The food of a toy dog for children of four and up. Nine go into each set, so 1,800,000 are needed a year.

- Way through the dog: a round neck bore of 12.4 mm, then a chute 10 mm wide and 10 high that falls at 20 degrees. Only the treat's own weight moves it.
- At the chute's end a gate lets one treat go at a time. Its two fingers stand about 10 mm apart down the slope, and one treat waits between them.
- Treats lie in the chute in any position and touch each other.
- They drop about 25 mm onto hard floors and are picked up and fed again, many times.
- They are small enough to swallow. The set carries the small-parts warning, but a lodged treat should still let some air through.
- Cost: a fraction of a cent's worth of plastic each.

A treat that arrives in any position and must roll at 20 degrees can only be a ball. At 9 mm it leaves 1 mm in the chute and between the gate's fingers. It is also more than half the 12.4 mm neck bore, so two can't lie side by side there.

A 2 mm hole runs straight through as an airway. It is small enough that the ball still rolls over it.

PP is light, tough and cheap, and slides well on its neighbours. The volume is (382 - 28) mm³, which gives 0.32 g.

With 1.8 million a year, moulding in a tool with many cavities is the only sensible way. The mould parts at the equator, across the hole, so one straight core pin forms the airway and no slide is needed.

The part in FreeCAD (millimetres):

```python
"""Treat."""

import FreeCAD as App
import Part
from FreeCAD import Vector

TREAT_D = 9
TREAT_HOLE = 2

# a round bead with an airway
bead = Part.makeSphere(TREAT_D / 2)
airway = Part.makeCylinder(TREAT_HOLE / 2, 2 * TREAT_D, Vector(0, 0, -TREAT_D))

result = bead.cut(airway)
Part.show(result)
```
